This piece joins an artificial leg to a foot that rocks on a rubber ring. X points to the toes, Z up the leg's axis; Z = 0 is the sole under the ball of the foot. Millimetres.

- Top: plateau at Z 87 with a male pyramid 11.5 high, 11.4 across flats projected to its root, flats leaning out 14° upward; dome R25 centred at Z 65.2.
- Underside: rolls on the ring from Z 57.5; ring X −36.5 to 40.5, Y ±23.75.
- Inside: a fork's 18 ball at Z 69.5, on legs 31 wide and 9 thick, leaning 15° and 7°, tilting 7°, twisting 5°; 3 of rubber above the ball.
- Below the ball: a socket 21.9 across on a 38 × 14 plate, top at Z 58.3, held by two M6 × 30 screws at X ±13, heads at Z 53.5.
- Each step: 81 N m; the ball pulls down 2,340 N. Proof: 2.3 times that.
- Sweat, rain; low mass; 3,000 a year.

The pyramid decides the material. Its neck is 13.2 mm across the flats at the narrowest, so 81 N m gives about 215 MPa, and nearly 500 MPa at proof before any notch effect. Stainless 420 tempered to 32 HRC yields at about 800 MPa. It is passivated against sweat, which is still to be tested.

At 3,000 a year I forge it with 3° of draft, then turn the dome and mill the pyramid, whose flats undercut the die, and the hollow underneath, whose plumb walls have no draft.

The joint sits in a drum 44.2 mm across at its foot, hollowed to 39 mm, which also saves weight. Two pillars 10 mm wide stay inside to bear the plate and carry the screws, whose threads start at Z 75.5 and run out through the dome. The roof is 5.5 mm thick under the pyramid.

The flange, 78 × 48.5 mm, covers the ring. Its underside is flat over 46 mm, then rises so that it rolls, and its edges are bevelled where they meet the rubber. A rib in front and one behind stiffen it.

The part in CadQuery (millimetres):

```python
"""Adapter."""

import math
import cadquery as cq

SEAM_STEP = 0.25  # the drum stands back by this much above its forging seam
PLATEAU_Z, PLATEAU_D, PLATEAU_STEP = 87, 24.6, 0.3  # its rim lies on the dome's sphere, so that a tilted receiver slides over it; a fine step runs round it
DOME_R, DOME_D, DOME_BEVEL = 25, 42.6, 30
PYRAMID_H, PYRAMID_TOP_D, PYRAMID_HEAD_D, PYRAMID_NECK_D = 11.5, 14.4, 19.6, 16
PYRAMID_ROOT_W, PYRAMID_LEAN, PYRAMID_FILLET = 11.4, 14, 3.2  # the root's fillet suits an end mill that reaches past the dome
PYRAMID_SHOULDER, HEAD_ROUND, NECK_FILLET, CROWN_STEP = 8.3, 4, 1.6, 0.3
DRUM_D, DRUM_SWELL, DRUM_NOSE_W, FORGE_DRAFT = 44.2, 1.6, 7, 3
DRUM_SEAM_Z, NOSE_SEAM_W = 76, 0.3  # one seam runs round the drum under the dome, and one down each of its noses
FLANGE_REAR, FLANGE_FRONT, FLANGE_W, FLANGE_STRAIGHT = 37, 41, 48.5, 8
FLANGE_TOP, FLANGE_EDGE_T = 61.5, 2.5
FLANGE_UNDER, FLANGE_BEVEL = 57.5, 0.8  # the bevel breaks the edges that meet the ring
ROCKER_FLAT_D = 46  # beyond it the underside rises, so that the flange rolls on the ring
RIB_W, RIB_ROOT_H, RIB_TIP_H, RIB_BLEND, RIB_FILLET = 4.6, 3.4, 1.6, 3, 2.2
SCREW_X = 13
SCREW_D = 6
SCREW_CLEAR_D = 6.4
SINK_D, SINK_Z, SINK_ANGLE = 8.4, 85.6, 90  # the countersink begins at that height
POCKET_D, POCKET_TOP, POCKET_R, POCKET_FILLET = 39, 78.5, 4.2, 2.3  # the drum is hollow
PILLAR_X, PILLAR_W, PILLAR_R = 8.4, 10, 1.5  # a pillar round each screw bears the pressure plate
SOCKET_BORE, THREAD_FROM_Z = 22, 75.5  # the socket's bore runs into the pillars, up to their threads
PILOT_L, PILOT_TOP = 33, 81.5  # a slot in the pocket's roof, between the pillars
LEAD_IN = 0.5
PLATE_UNDER, PLATE_T, PLATE_L, PLATE_W, PLATE_PLAY = 53.5, 4.76, 38, 14, 0.2
DOME_Z = PLATEAU_Z - math.sqrt(DOME_R**2 - PLATEAU_D**2 / 4)
DOME_TOP_D = 2 * math.sqrt(DOME_R**2 - (PLATEAU_Z - PLATEAU_STEP - DOME_Z) ** 2)
DOME_EDGE_Z = DOME_Z + math.sqrt(DOME_R**2 - DOME_D**2 / 4)
SINK_TOP = SINK_Z + (SINK_D - SCREW_D) / 2 / math.tan(math.radians(SINK_ANGLE / 2))
DRUM_NOSE = DRUM_D / 2 + DRUM_SWELL
ROCKER_SLOPE = (FLANGE_TOP - FLANGE_EDGE_T - FLANGE_UNDER) / (FLANGE_FRONT - ROCKER_FLAT_D / 2)
PLATE_TOP = PLATE_UNDER + PLATE_T
WAYS = (1, -1)
FAR = 150  # reaches past any piece's side


def tan(degrees):
    return math.tan(math.radians(degrees))


def level(z):
    return cq.Workplane("XY", origin=(0, 0, z))


def rounded(before, corner, after, radius):
    """Start, middle and end of the arc that rounds a corner."""
    corner = cq.Vector(*corner)
    back = (cq.Vector(*before) - corner).normalized()
    ahead = (cq.Vector(*after) - corner).normalized()
    half = back.getAngle(ahead) / 2
    reach = radius / math.tan(half)
    middle = corner + (back + ahead).normalized() * (radius / math.sin(half) - radius)
    return [(p.x, p.y) for p in (corner + back * reach, middle, corner + ahead * reach)]


def wedge(plane, points, radius, reach):
    """A prism that reaches to both sides of the plane, with its second corner rounded."""
    start, middle, end = rounded(*points[:3], radius)
    profile = cq.Workplane(plane).moveTo(*points[0]).lineTo(*start).threePointArc(middle, end)
    for point in points[2:]:
        profile = profile.lineTo(*point)
    return profile.close().extrude(reach, both=True)


def flange_outline():
    """Half an ellipse behind the leg's axis and one ahead of it, with a short straight between them."""
    half = FLANGE_W / 2
    return (
        cq.Workplane("XY")
        .moveTo(0, half)
        .ellipseArc(FLANGE_REAR, half, 90, 270)
        .lineTo(FLANGE_STRAIGHT, -half)
        .ellipseArc(FLANGE_FRONT - FLANGE_STRAIGHT, half, -90, 90)
        .close()
    )


def drum_nose(height):
    return DRUM_NOSE - tan(FORGE_DRAFT) * height


def ribbed_flange():
    """The adapter's forged faces, untrimmed: the flange, and on it the drum, which swells toward a rib in front and one behind."""
    nose_x, nose_y = DRUM_NOSE, DRUM_NOSE_W / 2
    angle = math.atan2(nose_y, nose_x) + math.acos(DRUM_D / 2 / math.hypot(nose_x, nose_y))
    leave_x, leave_y = DRUM_D / 2 * math.cos(angle), DRUM_D / 2 * math.sin(angle)
    root_y = RIB_W / 2
    root_x = nose_x + (nose_x - leave_x) * (nose_y - root_y) / (leave_y - nose_y)
    rib_end = FAR * 0.3
    (x0, y0), (x1, y1), (x2, y2) = rounded((leave_x, leave_y), (root_x, root_y), (rib_end, root_y), RIB_BLEND)
    plan = level(FLANGE_TOP).moveTo(leave_x, -leave_y)
    for way in WAYS:
        plan = (
            plan.lineTo(way * x0, -way * y0)
            .threePointArc((way * x1, -way * y1), (way * x2, -way * y2))
            .lineTo(way * rib_end, -way * root_y)
            .lineTo(way * rib_end, way * root_y)
            .lineTo(way * x2, way * y2)
            .threePointArc((way * x1, way * y1), (way * x0, way * y0))
            .lineTo(way * leave_x, way * leave_y)
            .threePointArc((0, way * DRUM_D / 2), (-way * leave_x, way * leave_y))
        )
    part = plan.close().extrude(PLATEAU_Z + 1 - FLANGE_TOP, taper=FORGE_DRAFT)
    part = part.union(level(FLANGE_UNDER).box(FAR, FAR, FLANGE_TOP - FLANGE_UNDER, centered=(True, True, False)))
    foot = cq.selectors.BoxSelector((-FAR / 3, -FAR / 3, FLANGE_TOP - 0.1), (FAR / 3, FAR / 3, FLANGE_TOP + 0.1))
    part = part.edges(foot).fillet(RIB_FILLET)

    # the ribs' backs
    for way, tip in zip(WAYS, (FLANGE_FRONT, FLANGE_REAR)):
        corners = [(drum_nose(FAR / 3), FAR / 3), (drum_nose(RIB_ROOT_H), RIB_ROOT_H), (tip + 1, RIB_TIP_H), (FAR, RIB_TIP_H)]
        part = part.cut(wedge("XZ", [(way * x, FLANGE_TOP + z) for x, z in corners], RIB_BLEND, FAR))

    # the seams down the noses
    seams = (
        level(FLANGE_TOP)
        .rect(2 * DRUM_NOSE + SEAM_STEP, NOSE_SEAM_W + 2 * tan(FORGE_DRAFT) * (DRUM_SEAM_Z - FLANGE_TOP))
        .extrude(DRUM_SEAM_Z - FLANGE_TOP, taper=FORGE_DRAFT)
    )
    part = part.union(seams)

    # the drum stands back above its seam
    above = level(DRUM_SEAM_Z).box(2 * FAR, 2 * FAR, FAR, centered=(True, True, False))
    crown = (
        part.intersect(above)
        .val()
        .translate(cq.Vector(0, 0, -DRUM_SEAM_Z))
        .scale(1 - 2 * SEAM_STEP / DRUM_D)
        .translate(cq.Vector(0, 0, DRUM_SEAM_Z))
    )
    return part.cut(above).union(cq.Workplane(obj=crown))


def pocket(bottom):
    """The hollow from that height up, between the two pillars, with the slot in its roof."""
    height = POCKET_TOP - bottom
    pillars = (
        level(bottom)
        .pushPoints([(way * (PILLAR_X + POCKET_D / 2), 0) for way in WAYS])
        .rect(POCKET_D, PILLAR_W)
        .extrude(height)
    )
    hollow = level(bottom).circle(POCKET_D / 2).extrude(height).cut(pillars)
    hollow = hollow.edges("|Z").filter(lambda e: abs(e.Center().x) < SCREW_X).fillet(PILLAR_R)
    hollow = hollow.edges("|Z").filter(lambda e: abs(e.Center().x) > SCREW_X).fillet(POCKET_R)
    hollow = hollow.faces(">Z").edges().fillet(POCKET_FILLET)
    slot = (
        level(THREAD_FROM_Z - POCKET_FILLET)
        .slot2D(PILOT_L, 2 * PILLAR_X, 90)
        .extrude(PILOT_TOP - THREAD_FROM_Z + POCKET_FILLET)
    )
    return hollow.union(slot).faces(">Z").edges().fillet(POCKET_FILLET)


def make_adapter():
    """Pyramid, dome, drum and flange in one piece. The joint lies in the hollow drum; the underside, which rolls on the ring, is smooth."""
    top, shoulder = PLATEAU_Z + PYRAMID_H, (PYRAMID_HEAD_D / 2, PLATEAU_Z + PYRAMID_SHOULDER)
    part = ribbed_flange().cut(pocket(FLANGE_UNDER))
    mouth = cq.selectors.BoxSelector((-POCKET_D, -POCKET_D, FLANGE_UNDER - 0.1), (POCKET_D, POCKET_D, FLANGE_UNDER + 0.1))
    part = part.edges(mouth).chamfer(FLANGE_BEVEL)
    part = part.intersect(flange_outline().extrude(FAR))

    # the rocker
    start = ROCKER_FLAT_D / 2
    rocker = (
        cq.Workplane("XZ")
        .moveTo(start, FLANGE_UNDER)
        .lineTo(start + FLANGE_FRONT, FLANGE_UNDER)
        .lineTo(start + FLANGE_FRONT, FLANGE_UNDER + ROCKER_SLOPE * FLANGE_FRONT)
        .close()
        .revolve()
    )
    part = part.cut(rocker)

    def on_rim(edge):
        middle = edge.positionAt(0.5)
        return (
            edge.BoundingBox().zmax < FLANGE_TOP - 1
            and math.hypot(middle.x, middle.y) > ROCKER_FLAT_D / 2 + 1
            and abs(middle.y) > 1
        )

    part = part.edges().filter(on_rim).chamfer(FLANGE_BEVEL)
    part = part.cut(level(FLANGE_UNDER).circle(SOCKET_BORE / 2).extrude(THREAD_FROM_Z - FLANGE_UNDER))

    # the seat of the pressure plate
    seat = level(FLANGE_UNDER).slot2D(PLATE_L + 2 * PLATE_PLAY, PLATE_W + 2 * PLATE_PLAY).extrude(PLATE_TOP - FLANGE_UNDER)
    part = part.cut(seat)

    # dome and plateau
    dome = (
        cq.Workplane("XZ")
        .moveTo(DOME_D / 2, DOME_EDGE_Z)
        .radiusArc((DOME_TOP_D / 2, PLATEAU_Z - PLATEAU_STEP), -DOME_R)
        .lineTo(PLATEAU_D / 2, PLATEAU_Z - PLATEAU_STEP)
        .lineTo(PLATEAU_D / 2, PLATEAU_Z)
        .lineTo(0, PLATEAU_Z)
        .lineTo(0, FAR)
        .lineTo(FAR, FAR)
        .lineTo(DOME_D / 2 + 2 * DRUM_SWELL, DOME_EDGE_Z - tan(DOME_BEVEL) * 2 * DRUM_SWELL)
        .close()
        .revolve()
    )
    part = part.cut(dome)

    # the pyramid's round head
    head = (
        cq.Workplane("XZ")
        .moveTo(*shoulder)
        .radiusArc((PYRAMID_TOP_D / 2, top - CROWN_STEP), -HEAD_ROUND)
        .lineTo(PYRAMID_TOP_D / 2, top)
        .lineTo(0, top)
        .lineTo(0, PLATEAU_Z)
        .lineTo(PYRAMID_NECK_D / 2, PLATEAU_Z)
        .close()
        .revolve()
    )
    part = part.union(head)
    part = part.edges("%CIRCLE").filter(lambda e: abs(e.radius() - PYRAMID_NECK_D / 2) < 0.01).fillet(NECK_FILLET)

    # its four flanks
    corner = PYRAMID_ROOT_W / 2
    flank = [
        (PLATEAU_D, PLATEAU_Z),
        (corner, PLATEAU_Z),
        (corner + tan(PYRAMID_LEAN) * 2 * PYRAMID_H, PLATEAU_Z + 2 * PYRAMID_H),
    ]
    for plane in ("XZ", "YZ"):
        for way in WAYS:
            part = part.cut(wedge(plane, [(way * x, z) for x, z in flank], PYRAMID_FILLET, PLATEAU_D))

    # the screws' holes
    screw_hole = (
        cq.Workplane("XZ")
        .moveTo(0, FLANGE_UNDER)
        .lineTo(SCREW_CLEAR_D / 2, FLANGE_UNDER)
        .lineTo(SCREW_CLEAR_D / 2, THREAD_FROM_Z)
        .lineTo(SCREW_D / 2, THREAD_FROM_Z)
        .lineTo(SCREW_D / 2, SINK_Z)
        .lineTo(SINK_D / 2, SINK_TOP)
        .lineTo(SINK_D / 2, SINK_TOP + 2 * LEAD_IN)
        .lineTo(0, SINK_TOP + 2 * LEAD_IN)
        .close()
        .revolve()
    )
    for way in WAYS:
        part = part.cut(screw_hole.translate((way * SCREW_X, 0, 0)))
    return part


result = make_adapter()
```
